On a screwdriving robot, a suction pipe hangs from a round holder that must slide up by 18 mm when the pipe lands on the work. The part wanted guides that holder under the driver. Distances count down from the driver housing's underside, along the bit's axis.

The housing has a 29.96 mm spigot, 9 mm long, and four M3 threads on a 45 mm circle. The holder's head is 29.92 mm across; at rest its underside hangs at 37 mm on a urethane ring, 26 x 30 x 3 mm, that the part must support. The holder's neck below is 25 mm. A 5.5 mm spacer on the front of the head, 32 mm down at rest, must keep it from turning; its screw's head runs 20.2 mm from the axis. A carriage stands 26.5 mm behind. A spring presses down with 19 to 33 N. Output is 300 robots a year.

Guide and stop belong in one turned piece, so that the head slides in the same bore that the housing's spigot centres. I use C45, nickel plated against wear and rust, and finish bore and flange face in one chucking.

The 30 mm bore gives the head 0.04 mm of play a side. At the bottom a lip 4 mm thick narrows it to 25.4 mm: the urethane ring rests on this lip and the neck passes through. Spring and holder thus hang on a soft ring all round, not on the guide screw.

A slot 5.6 mm wide lets the spacer travel. It is 25.6 mm long, 1 mm more at each end than spacer and stroke need, so that the spacer never becomes the stop.

The outside is 39 mm, which leaves 4.5 mm of wall and 0.7 mm under the passing screw head. The flange, 52 mm across and 9 mm thick, clears the carriage by 0.5 mm and the raised screw head by about 2 mm.

The part in CadQuery (millimetres):

```python
"""Driver sleeve. The vacuum holder's head slides in it, and hangs on a urethane ring on its lip; the slot only keeps the holder from turning.

z points up from the sleeve's lower end, so the housing's underside is at z = 44; the front is toward -y.
CARRIAGE_TOP (the housing's underside), SLEEVE_Z and GUIDE_SCREW_Z are heights in the whole robot."""

import math
import cadquery as cq


def ring(d, angles):
    return [(d / 2 * math.cos(math.radians(a)), d / 2 * math.sin(math.radians(a))) for a in angles]


CLEAR = {3: 3.4, 4: 4.5, 5: 5.5, 6: 6.6, 8: 9, 10: 11}
LEAD_IN = 0.5
PIPE_FLOAT = 18
CARRIAGE_TOP = 575
HOLDER_D = 52
DRIVER_BOLTS = ring(45, (45, 135, 225, 315))
SLEEVE_Z, SLEEVE_D, SLEEVE_FLANGE = 531, 39, 9
SLEEVE_BORE = 30
SLEEVE_LIP = (25.4, 4)
GUIDE_SCREW_Z = 543
GUIDE_SLOT_W = 5.6
GUIDE_SPARE = 1
SLEEVE_H = CARRIAGE_TOP - SLEEVE_Z
SLEEVE_OUT = [(SLEEVE_D - 1, 0), (SLEEVE_D, LEAD_IN), (SLEEVE_D, SLEEVE_H - SLEEVE_FLANGE), (HOLDER_D, SLEEVE_H - SLEEVE_FLANGE), (HOLDER_D, SLEEVE_H)]
SLEEVE_IN = [(SLEEVE_LIP[0], 0), SLEEVE_LIP, (SLEEVE_BORE, SLEEVE_LIP[1]), (SLEEVE_BORE, SLEEVE_H - LEAD_IN), (SLEEVE_BORE + 1, SLEEVE_H)]


def turn(outside, inside):
    """Revolves an outline of diameters and heights about z."""
    points = [(d / 2, z) for d, z in outside + inside[::-1]]
    return cq.Workplane("XZ").polyline(points).close().revolve(360, (0, 0, 0), (0, 1, 0))


sleeve = (
    turn(SLEEVE_OUT, SLEEVE_IN)
    .faces(">Z")
    .workplane(origin=(0, 0, SLEEVE_H))
    .pushPoints(DRIVER_BOLTS)
    .hole(CLEAR[3], SLEEVE_FLANGE)
)

guide_slot = (
    cq.Workplane("XZ", origin=(0, -10, 0))
    .center(0, GUIDE_SCREW_Z - SLEEVE_Z + PIPE_FLOAT / 2)
    .slot2D(PIPE_FLOAT + 2 * GUIDE_SPARE + GUIDE_SLOT_W, GUIDE_SLOT_W, 90)
    .extrude(SLEEVE_D / 2 - 10)
)

result = sleeve.cut(guide_slot)
```
